Holds a small sideways drill in a tube of 32 mm bore. Datum: lower face and tube axis; the drill points to +x, 11 mm up.
- Along the drill's axis: bush 20.1 mm across, x = -12.2 to -7.7; crown gear 19.4 mm, to -3.8; stem 13 mm, to 7.8; auger 9 mm; port nut 14.4 mm, from 14.1 outward.
- The auger's 12.8 mm lugs must stop at x = 8.
- Below: a 9.8 mm pinion on the tube axis, 3.3 mm high; a 6 mm sample cup at x = 11, shut by a door that slides along the lower face toward 40°; a block that takes M2 × 20 screws at (0.5, 12.8) and (8, -10.5), and a 1.5 mm dowel at (-10, 9).
- On top: an accelerometer 7 × 11 × 2.6 mm, an upright thermometer 1.5 × 5 mm at (9.8, 9.8), and a cable clamp with M1.6 screws at (11.5, ±7.5). Leads pass down the sides at 120° and 247°; vapour from the block below vents up the side at 60°.
- 30,000 g along the tube; -120 °C. Four a year.

Everything on the drill's axis must line up, so one block holds it all. It is milled from 7075-T6, which is strong for its weight at 30,000 g.

The bores step down from the back: 20.2 mm for the bush, 19.8 for the gear, 13.1 for the stem and 9.2 for the auger. All are cut in one setting. The step at x = 8 is the auger's stop. The nut's 14.5 mm seat comes from the front.

The block is 22.5 mm high, which leaves 1.4 mm above the bush's bore and 0.9 mm below it. It is 31.94 mm across, so it slides into the tube dry and can shrink freely.

A 5 mm chute drops cuttings from the auger into the cup, and an 11 mm pocket clears the pinion. The accelerometer lies in a 3 mm deep pocket with 2 mm of metal over the stem. Shallow channels lead from it to two of the three side grooves, which are 1.8 mm deep.

The part in CadQuery (millimetres):

```python
"""Drill head: gear chamber, auger barrel, chute and the accelerometer's cavity. Its lower face is at z = 69 and the drill's axis at z = 80."""

import math
import cadquery as cq

EDGE, LEAD = 0.3, 0.5  # broken edges, lead-ins
PITCH = {1.6: 0.35, 2: 0.4, 2.5: 0.45, 3: 0.5, 4: 0.7, 5: 0.8, 6: 1.0}  # ISO 261 coarse
CLEAR = {1.6: 1.8, 2: 2.2, 2.5: 2.9, 3: 3.4, 4: 4.5}
DRILL_POINT = 140
FORE_R = 19.5
TUBE_IN_R = 16
CORE_R = TUBE_IN_R - 0.03
SPLIT_Z = 69
HEAD_TOP = 91.5
WAY_ANGLES, WAY_W, WAY_DEEP = (60, 120, 247), 4, 1.8  # side grooves: the first vents vapour from below, the others take leads
CORE_SCREWS, CORE_SCREW_SEAT, CORE_DOWEL, CORE_DOWEL_D = ((0.5, 12.8), (8, -10.5)), 84.5, (-10, 9), 1.5
AUGER_Z = 80
AUGER_D = 9
AUGER_TAIL = -3.5
AUGER_END = 14.2
FEED = 10
TAIL_L = 2.3
LUG_L = 1.5
SLIDE_PLAY = 0.1
NUT_X = AUGER_END - SLIDE_PLAY
NUT_D = 14.5
BARREL_D, CHUTE_D, CHUTE_RELIEF = 9.2, 5, 2
HOLD_HOLE_D = 1.6  # a 1.5 mm pin in it holds the auger back by its neck while the tube goes on
FEED_STOP = AUGER_TAIL + LUG_L + FEED
STEM_D = 13
PINION_POCKET_D = 11
PINION_POCKET_TOP = 72.6
CHAMBER_D = 19.8
CHAMBER_END = -3.2
BUSH_D = 20.2
BUSH_FACE = -7.7
CUP_X = 11
DOOR_ANGLE = 40
SPILL_L = 11
SHOCK_X, SHOCK_SIZE = 5.5, (7, 11, 2.6)
PROBE_D = 1.5
PROBE_L = 5
TAIL_PROBE = (13.8, 45)
TAIL_CLAMP_X = 11.5
TAIL_CLAMP_SCREW_Y = 7.5
TAIL_CLAMP_SCREWS = [(TAIL_CLAMP_X, y) for y in (-TAIL_CLAMP_SCREW_Y, TAIL_CLAMP_SCREW_Y)]


def polar(r, angle):
    return r * math.cos(math.radians(angle)), r * math.sin(math.radians(angle))


def drilled(at, along, d, depth, thread=0, lead=2, point=DRILL_POINT):
    """The room that a drill leaves. With thread, it is tapped that deep and the drill goes on at core size."""
    core = d - PITCH[d] if thread else d
    steps = [(d / 2, thread), (core / 2, thread)] if thread else []
    tip = depth + core / 2 / math.tan(math.radians(point / 2))
    return (
        cq.Workplane(cq.Plane(at, (1, 0, 0), along))
        .transformed(rotate=(90, 0, 0))
        .polyline([(0, -lead), (d / 2, -lead), *steps, (core / 2, depth), (0, tip)])
        .close()
        .revolve(360, (0, 0), (0, 1))
    )


UP, DOWN = (0, 0, 1), (0, 0, -1)


def groove(start, end, width, z, height):
    angle = math.degrees(math.atan2(end[1] - start[1], end[0] - start[0]))
    return (
        cq.Workplane("XY", origin=((start[0] + end[0]) / 2, (start[1] + end[1]) / 2, z))
        .slot2D(math.dist(start, end) + width, width, angle)
        .extrude(height)
    )


def way(angle):
    r = CORE_R - WAY_DEEP + WAY_W / 2
    return groove(polar(r, angle), polar(r + WAY_W, angle), WAY_W, SPLIT_Z, HEAD_TOP - SPLIT_Z)


def shock_pocket():
    return (
        cq.Workplane("XY", origin=(SHOCK_X, 0, SHOCK_Z))
        .rect(SHOCK_SIZE[0] + 0.4, SHOCK_SIZE[1] + 2.4)
        .extrude(HEAD_TOP - SHOCK_Z)
        .edges("|Z")
        .fillet(1.2)
    )


SHOCK_Z = HEAD_TOP - SHOCK_SIZE[2] - 0.4
CHANNEL_Y = 6.3
LEAD_CHANNELS = [(polar(*TAIL_PROBE), (SHOCK_X, CHANNEL_Y)), ((SHOCK_X, CHANNEL_Y), (-2, 7)), ((-2, 7), polar(CORE_R, WAY_ANGLES[1])), ((-2, 7), (-2, -7)), ((-2, -7), polar(CORE_R, WAY_ANGLES[2]))]
CHANNEL_W, CHANNEL_DEEP = 2, 0.9
AUGER_BORES = [(BUSH_D, BUSH_FACE), (CHAMBER_D, CHAMBER_END), (STEM_D + SLIDE_PLAY, FEED_STOP), (BARREL_D, FORE_R)]  # diameter, and where it ends
HOLD_AT, TAIL_CLAMP_HOLE = (AUGER_TAIL + TAIL_L + HOLD_HOLE_D / 2, 0), (5.8, 4.6)  # drilled, tapped
SPILL = polar(SPILL_L, DOOR_ANGLE)
CHUTE_WAY = ((CUP_X, 0), (CUP_X + SPILL[0], SPILL[1]))  # lets a grain that stands in the chute go with the door

head = (
    cq.Workplane("XY", origin=(0, 0, SPLIT_Z))
    .circle(CORE_R)
    .extrude(HEAD_TOP - SPLIT_Z)
    .faces("<Z")
    .edges()
    .chamfer(EDGE)
    .faces(">Z")
    .edges()
    .chamfer(LEAD)
)
head = head.cut(
    cq.Workplane("XY", origin=(0, 0, SPLIT_Z)).circle(PINION_POCKET_D / 2).extrude(PINION_POCKET_TOP - SPLIT_Z)
)
for d, end in AUGER_BORES:
    head = head.cut(cq.Workplane("YZ", origin=(-FORE_R, 0, AUGER_Z)).circle(d / 2).extrude(end + FORE_R))
head = head.cut(cq.Workplane("YZ", origin=(NUT_X, 0, AUGER_Z)).circle(NUT_D / 2).extrude(FORE_R - NUT_X))
head = head.cut(groove(*CHUTE_WAY, CHUTE_D, SPLIT_Z, CHUTE_RELIEF))
head = head.cut(drilled((CUP_X, 0, SPLIT_Z), UP, CHUTE_D, AUGER_Z - SPLIT_Z - 1))
for angle in WAY_ANGLES:
    head = head.cut(way(angle))
head = head.cut(shock_pocket())
for a, b in LEAD_CHANNELS:
    head = head.cut(groove(a, b, CHANNEL_W, HEAD_TOP - CHANNEL_DEEP, CHANNEL_DEEP))
head = (
    head.copyWorkplane(cq.Workplane("XY", origin=(0, 0, HEAD_TOP)))
    .pushPoints(CORE_SCREWS)
    .cboreHole(CLEAR[2], 4, HEAD_TOP - CORE_SCREW_SEAT)
)
head = head.cut(drilled((*CORE_DOWEL, SPLIT_Z), UP, CORE_DOWEL_D + 0.05, 3))
head = head.cut(drilled((*polar(*TAIL_PROBE), HEAD_TOP), DOWN, PROBE_D + 0.1, PROBE_L + CHANNEL_DEEP))
head = head.cut(drilled((*HOLD_AT, HEAD_TOP), DOWN, HOLD_HOLE_D, HEAD_TOP - AUGER_Z - AUGER_D / 2))
for x, y in TAIL_CLAMP_SCREWS:
    head = head.cut(drilled((x, y, HEAD_TOP), DOWN, 1.6, *TAIL_CLAMP_HOLE))

result = head
```
